A 17 inch monitor on an indoor robot tilts on two arms, and this part joins them. The datum is the centre of the monitor's mount, a 100 x 100 mm pattern of M4 threads on a flat back 136 mm square. The arms lie against this part's rear face and have M4 threads 79 mm to each side, at 25 and 75 mm below the centre. The tilt axis runs 137 mm below the centre and 12 mm behind that rear face; a fixed neck cover, 146 mm wide, rises 34 mm above the axis, and the head tilts 25 degrees each way over it. Fingers can reach in between them, so the gap over the cover must stay at least 25 mm (ISO 13854). The head weighs about 3.3 kg, and a push on it can load the joint with 6.3 N m about the axis before a clutch slips. Make 150 a year.

The monitor's back and the arms' faces are parallel, so they can share one flat plate between them. I laser-cut it from 3 mm 5052-H32 and deburr it; aluminium keeps the tilting weight down.

- **Outline:** 176 mm wide at the arms, narrowing to 120 at the top, where only the monitor's screws remain.
- **Lower edge:** 87 mm below the centre at the arms, to hold their lower screws. Straight across, that edge would be 50 above the tilt axis and, with the head fully back, clear the neck cover by only 16 mm, 9 short of what a finger needs, so it could crush one. Between the arms I therefore cut it 12 mm higher, over the cover's width of 146 mm; that leaves 27 mm over the cover and a 17 mm strip under the window. The cut's inner corners have a radius of only 2 mm, which keeps 25 mm free right to the cover's ends.
- **Holes:** eight of 4.5 mm. The arms' screws lie 79 mm out, beside the monitor's 136 mm back, so their heads have room in front of the plate.
- **Window:** 70 x 96 mm in the middle saves about 54 g.
- **Strength:** the most heavily loaded section runs through the arms' upper holes and the window, with 97 mm of width left. Even if it took all 6.3 N m, the stress would be 6,300 / (97 × 3² / 6) = 43 MPa, about a quarter of this alloy's yield.

The model, in CadQuery:

```python
"""Head plate. The origin is the centre of the monitor's mount, on the face that meets the monitor; y points up and z backward."""

import cadquery as cq

SIDES = (-1, 1)
CLEAR = {3: 3.4, 4: 4.5, 5: 5.5, 6: 6.6, 8: 9}


def grid(across, along, x=0, y=0):
    """The corners of a rectangle about (x, y); two places if one side is 0."""
    return sorted({(x + i * across / 2, y + k * along / 2) for i in SIDES for k in SIDES})


PLATE_T = 3
VESA = 100  # VESA MIS-D 100, four M4
TILT_Z = 1356
HEAD_ARM_X = 74
HEAD_ARM_T = 10
TILT_STOP_X = 17
TILT_STOP_T = 9
SLIP_ENDS = (-16, 15)
CROSS_PINS = (-HEAD_ARM_X - HEAD_ARM_T / 2, SLIP_ENDS[1] - 4, TILT_STOP_X + TILT_STOP_T / 2, HEAD_ARM_X + HEAD_ARM_T / 2)
HEIGHT = 1650
HEAD = (382, 314, 9)
HEAD_Z = HEIGHT - HEAD[1] / 2
HEAD_ARM_HOLES = (62, 112)
NECK_W = 146  # width of the neck cover
FINGER_CUT = 12  # the lower edge is this much higher over the neck cover, to leave a finger 25 of room (ISO 13854)


def rounded(width, height, r, x, y):
    return cq.Workplane("XY").center(x, y).rect(width, height).extrude(PLATE_T).edges("|Z").fillet(r)


low = TILT_Z - HEAD_Z
half = HEAD_ARM_X + HEAD_ARM_T + 4
holes = [*grid(VESA, VESA), *((x, low + y) for x in CROSS_PINS[::3] for y in HEAD_ARM_HOLES)]

part = (
    cq.Workplane("XY")
    .polyline([(-half, low + 50), (half, low + 50), (half, low + 125), (60, 62), (-60, 62), (-half, low + 125)])
    .close()
    .extrude(PLATE_T)
    .edges("|Z")
    .fillet(6)
    .cut(rounded(NECK_W, 2 * FINGER_CUT, 2, 0, low + 50))
)
part = (
    part.edges("|Z")
    .filter(lambda e: e.Center().y < low + 51 and abs(e.Center().x) < HEAD_ARM_X)
    .fillet(6)
    .cut(cq.Workplane("XY").pushPoints(holes).circle(CLEAR[4] / 2).extrude(PLATE_T))
    .cut(rounded(70, 96, 10, 0, -10))
)

result = part
```
